One of two walls of a robot's forearm, a welded box.
- Datum: elbow pivot at x = 0, forearm line y = 0.
- Bearing hubs 76 in diameter and 124 long pass through at x = -215, 0 and 1,075. They are welded in.
- Strips 110 wide close the box above and below, bent to follow this part's edge.
- Forks with inner faces 144 apart straddle the hubs.
- Room: within 80 of the rear pivot and 90 of the front one.
- Load on the whole forearm: 1.6 kN m of bending at the elbow, falling to nothing at both end pivots; up to 11 kN of pull between the rear pivot and the elbow.
- On one side of the arm, an M5 cable clip screw at (267, 0) and an M5 earth screw at (320, -54). Both walls should be the same piece.
- 200 a year, painted, indoors.

Bending peaks at the elbow and vanishes at both ends, so the wall should be deep in the middle and taper off. I draw its outline tight round three circles: 52 mm in radius at the rear, 76 at the elbow and 48 at the front. Straight edges join them, which also gives the closing strips an easy path.

The weakest section runs through the elbow's hole. If two 5 mm walls carried everything there, 2 x 5 x (152³ - 76.3³) / 12 / 76 = 33,600 mm³ would see 48 MPa, and the pull adds 11,000 / 757 mm² = 15 MPa. The strips lower that further, so 5 mm S235 is enough, and it welds easily.

Laser cutting gives outline and holes in one go. The hub holes are 76.3 mm: 0.3 mm of play lets all three hubs drop in before welding.

Two M5 threads take clip and earth. On the other wall the same holes vent the closed box.

The part in CadQuery (millimetres):

```python
"""Forearm side."""

import math
import cadquery as cq

WELD_PLAY = 0.3  # of a turned piece in a laser-cut hole


def polar(length, angle, start=(0, 0)):
    return start[0] + length * math.cos(math.radians(angle)), start[1] + length * math.sin(math.radians(angle))


RATIO = 6
BD = 215
FORE = (RATIO - 1) * BD
FORE_T = 5
TAIL_R = 52
ELBOW_R = 76
TIP_R = 48
HUB_D = 76
ARM_BORE = 18
CLIPS = {32: (25, 19), 22: (19, 14), 18: (17, 12), 13: (15, 9.5), 8: (12, 7)}
FORE_EARTH = (320, -54)
FORE_CLIP = (250, 0)


def clip_screw(bore, place, heading):
    """A clip's screw lies to the left of the bundle's heading."""
    return polar(CLIPS[bore][0], heading + 90, place)


def tangent_angle(a, b):
    """Direction from the centres of circles a and b, (x, y, r), to their common tangent on the right of a to b."""
    return math.degrees(math.atan2(b[1] - a[1], b[0] - a[0]) - math.acos((a[2] - b[2]) / math.dist(a[:2], b[:2])))


FORE_CIRCLES = [(-BD, 0, TAIL_R), (0, 0, ELBOW_R), (FORE, 0, TIP_R)]
FORE_TURNS = [-180, tangent_angle(*FORE_CIRCLES[:2]), tangent_angle(*FORE_CIRCLES[1:]), 0]


def forearm_half():
    """The lower half of the forearm seen from the side; the origin is the elbow pivot."""
    tail, elbow, tip = [
        [polar(c[2], angle, c[:2]) for angle in (a, (a + b) / 2, b)]
        for c, a, b in zip(FORE_CIRCLES, FORE_TURNS, FORE_TURNS[1:])
    ]
    return (
        cq.Workplane("XY")
        .moveTo(*tail[0])
        .threePointArc(tail[1], tail[2])
        .lineTo(*elbow[0])
        .threePointArc(elbow[1], elbow[2])
        .lineTo(*tip[0])
        .threePointArc(tip[1], tip[2])
        .close()
    )


side = (
    forearm_half()
    .extrude(FORE_T)
    .mirror("XZ", union=True)
    .faces(">Z")
    .workplane(origin=(0, 0, FORE_T))
    .pushPoints([c[:2] for c in FORE_CIRCLES])
    .hole(HUB_D + WELD_PLAY)
    .faces(">Z")
    .workplane(origin=(0, 0, FORE_T))
    .pushPoints([clip_screw(ARM_BORE, FORE_CLIP, -90), FORE_EARTH])
    .hole(5)  # for a clip and the earth on the left; they vent the box on the right
)

result = side
```
